I need the moving tip of a silicone dispensing valve. It wears, so it must come off the stem. 300 a year, plus spares.

Datum is the stem's lower face, z up. The stem is 10 mm across. From below it has a pilot bore 6.5 mm wide and 2.5 deep, then an M6 thread up to z 9, then a 5 mm glue bore. The tip has to let that glue out into the space around it, a bore 9.7 mm wide at its narrowest.

When shut, it closes an acetal seat: a 90 degree cone that narrows from 6.5 mm at z -6 to 4 mm. Air and spring press it down with up to 290 N. It lifts 1 mm. Glue pressure is 4.5 bar.

Sealing depends on the cone running true to the stem. A thread alone centres poorly, so a 6.48 mm pilot fits the stem's 6.5 mm bore and an 8 mm shoulder seats against its face. The M6 thread only holds.

Glue enters a 3 mm bore and leaves through a 2.5 mm cross hole on both sides. The two mouths give 9.8 mm² against the bore's 7.1, so they don't choke it. The 8 mm body leaves 0.85 mm all round for the glue. A pin through the cross hole also turns the tip in and out.

The 90 degree cone runs from 8 to 3 mm, past both edges of the seat, so no corner digs into the acetal. The shoulder carries 290 N on 17 mm², or 17 MPa.

It is all round work apart from one hole, so it is turned. 303 stainless machines well and doesn't rust. The cone is cut in soft jaws bored to the collar.

The part in build123d (millimetres):

```python
"""Valve tip. Screws into the stem, centred by its pilot; lets the glue out sideways, and shuts the seat with its cone. z = 0 is its shoulder."""

from build123d import *

BACK = Vector(0, 1, 0)
UP = Vector(0, 0, 1)
CUP_FLOOR = 4
ADAPTER_NOSE = 18
VALVE_BODY_L = 66
STROKE = 1
PISTON_Z = CUP_FLOOR - ADAPTER_NOSE - STROKE
PISTON_L = 70
TIP_D, TIP_PILOT, TIP_SHANK = 8, (6.5, 2.5), 8
SEAT_Z = -25
SEAT_D = 4
SEAT_RIM = 6.5
HANGING = (Align.CENTER, Align.CENTER, Align.MAX)


def spots(points, out):
    """A place at each point, with its z pointing out of the face."""
    return [Plane(point, z_dir=out).location for point in points]


def drill(points, out, d, depth):
    with Locations(*spots(points, out)):
        Cylinder(d / 2, depth, align=HANGING, mode=Mode.SUBTRACT)


def outline(corners, plane=Plane.XY):
    """A sketch through (x, y) corners; a third number rounds that corner."""
    area = sum(a[0] * b[1] - a[1] * b[0] for a, b in zip(corners, corners[1:] + corners[:1]))
    with BuildSketch(plane, mode=Mode.PRIVATE) as sketch:
        Polygon(*[c[:2] for c in (corners if area > 0 else corners[::-1])], align=None)
        for x, y, radius in [c for c in corners if len(c) == 3]:
            fillet(sketch.vertices().sort_by_distance((x, y, 0))[0], radius)
    return sketch.sketch


def spin(profile, mode=Mode.ADD):
    """Revolves (diameter, z) corners about z."""
    revolve(outline([(c[0] / 2, *c[1:]) for c in profile], Plane.XZ), Axis.Z, mode=mode)


def groove(root, top, z, width):
    spin([(root, z - width / 2), (top, z - width / 2), (top, z + width / 2), (root, z + width / 2)], Mode.SUBTRACT)


rim, pilot, pilot_l = SEAT_Z - VALVE_BODY_L - PISTON_Z + PISTON_L, TIP_PILOT[0] - 0.02, TIP_PILOT[1] - 0.5
point = rim - (SEAT_RIM - SEAT_D + 1) / 2
with BuildPart() as tip:
    spin([(0, TIP_SHANK), (4.6, TIP_SHANK), (6, TIP_SHANK - 0.7), (6, pilot_l), (pilot, pilot_l - 0.4), (pilot, 0), (TIP_D, 0),
          (TIP_D, rim + (TIP_D - SEAT_RIM) / 2), (SEAT_D - 1, point), (0, point)])
    groove(4.7, 6, pilot_l + 0.75, 1.5)
    drill([(0, 0, TIP_SHANK)], UP, 3, TIP_SHANK + 4)
    drill([(0, TIP_D / 2, -2.5)], BACK, 2.5, TIP_D)

result = tip.part
```
